- A wheel rim for a 6.4 kg rover on paths and grass; six a year.
- Datum: the wheel's mid-plane; outward is positive.
- Tyre: bought, 116 x 41 mm, glued on. Its beads sit on a diameter of 77 mm, between lips 38 mm apart.
- The wheel's motor drive fills a cylinder of 34 mm radius on the inboard side, up to the mid-plane.
- Hub: a 17 mm hexagon that ends at +16 mm, then an 8 mm stud to +33 mm. A set screw in the hexagon at +5 mm must stay clear.
- An M8 nut with a 16 mm washer clamps the rim. A cap of 21 mm diameter stands around them and hooks under the washer's edge, which needs a gap 1.6 mm high.
- Loads: 31 N upward and 31 N sideways at the tyre in bumps; 0.8 N m of torque.

The drive reaches into the wheel, so the rim is a dish: an open barrel with its spokes at the outer side. For six pieces I sinter it from PA12 powder, which needs no mould and no supports under the spokes.

The barrel is 77 mm outside with a 1.5 mm wall, which leaves 3 mm round the drive. Lips of 79 mm diameter at both edges locate the beads.

Ten spokes start at +11 mm. Each forks at a radius of 24 mm into two arms 2.5 mm wide, so the thin barrel is held at twenty points instead of ten.

The nave starts at +10 mm, clear of the set screw. Its hexagon socket is 17.4 mm across flats and 6 mm deep, with 4.6 mm of nylon between hub and washer. The washer stands on a raised seat, 13.5 mm across and 1.6 mm high. That leaves 1.25 mm of its edge free all round for the cap's hooks.

The model, in CadQuery:

```python
"""Rim."""

import math
import cadquery as cq

TYRE_W = 41
RIM_R = 39.5
BARREL_R = 38.5
BARREL_T = 1.5
RIM_LIP = 1.5
SPOKES, SPOKE_W, SPOKE_BACK, FORK_R, FORK_SPREAD, NAVE_R, NAVE_BACK, NAVE_FACE = 10, 2.5, 11, 24, 14.5, 13, 10, 19
HEX = 17
HUB_FACE = 16
HUB_TIP = 33
HUB_STUD = 8
SEAT_D = 13.5
SEAT_H = 1.6

edge, inside = TYRE_W / 2, BARREL_R - BARREL_T
tips = [(BARREL_R * math.cos(math.radians(FORK_SPREAD)), s * BARREL_R * math.sin(math.radians(FORK_SPREAD))) for s in (1, -1)]

back = cq.Workplane("XY").workplane(offset=SPOKE_BACK)
spoke = back.center(FORK_R / 2, 0).rect(FORK_R, SPOKE_W + 0.4).extrude(edge - SPOKE_BACK)
for x, y in tips:
    spoke = spoke.union(
        cq.Workplane("XY", origin=((FORK_R + x) / 2, y / 2, SPOKE_BACK))
        .slot2D(math.hypot(x - FORK_R, y) + SPOKE_W, SPOKE_W, math.degrees(math.atan2(y, x - FORK_R)))
        .extrude(edge - SPOKE_BACK)
    )

# sintered, where a model maker would mould it
rim = spoke
for i in range(1, SPOKES):
    rim = rim.union(spoke.rotate((0, 0, 0), (0, 0, 1), i * 360 / SPOKES))
rim = rim.intersect(cq.Workplane("XY").circle(inside + 0.5).extrude(edge + 1))

# the spokes' faces bow out between nave and rim
bow = (
    cq.Workplane("XZ")
    .moveTo(NAVE_R - 1, NAVE_FACE - 1)
    .threePointArc((FORK_R + 2, edge - 0.4), (BARREL_R, edge - 1.6))
    .lineTo(BARREL_R, edge + 1)
    .lineTo(0, edge + 1)
    .lineTo(0, NAVE_FACE - 1)
    .close()
    .revolve(360, (0, 0, 0), (0, 1, 0))
)
barrel = (
    cq.Workplane("XZ")
    .polyline([(inside, -edge), (RIM_R, -edge), (RIM_R, RIM_LIP - edge), (BARREL_R, RIM_LIP - edge), (BARREL_R, edge - RIM_LIP), (RIM_R, edge - RIM_LIP), (RIM_R, edge - 0.4),
               (RIM_R - 0.4, edge), (inside + 0.4, edge), (inside, edge - 0.4)])
    .close()
    .revolve(360, (0, 0, 0), (0, 1, 0))
)
nave_plane = cq.Workplane("XY").workplane(offset=NAVE_BACK)
nave = nave_plane.circle(NAVE_R).extrude(NAVE_FACE - NAVE_BACK)
seat = nave_plane.circle(SEAT_D / 2).extrude(NAVE_FACE + SEAT_H - NAVE_BACK)
hexagon = nave_plane.polygon(6, (HEX + 0.4) / math.cos(math.pi / 6)).extrude(HUB_FACE - NAVE_BACK)
bore = cq.Workplane("XY").circle(HUB_STUD / 2 + 0.25).extrude(HUB_TIP, both=True)

result = rim.cut(bow).union(barrel).union(nave).union(seat).cut(hexagon).cut(bore)
```
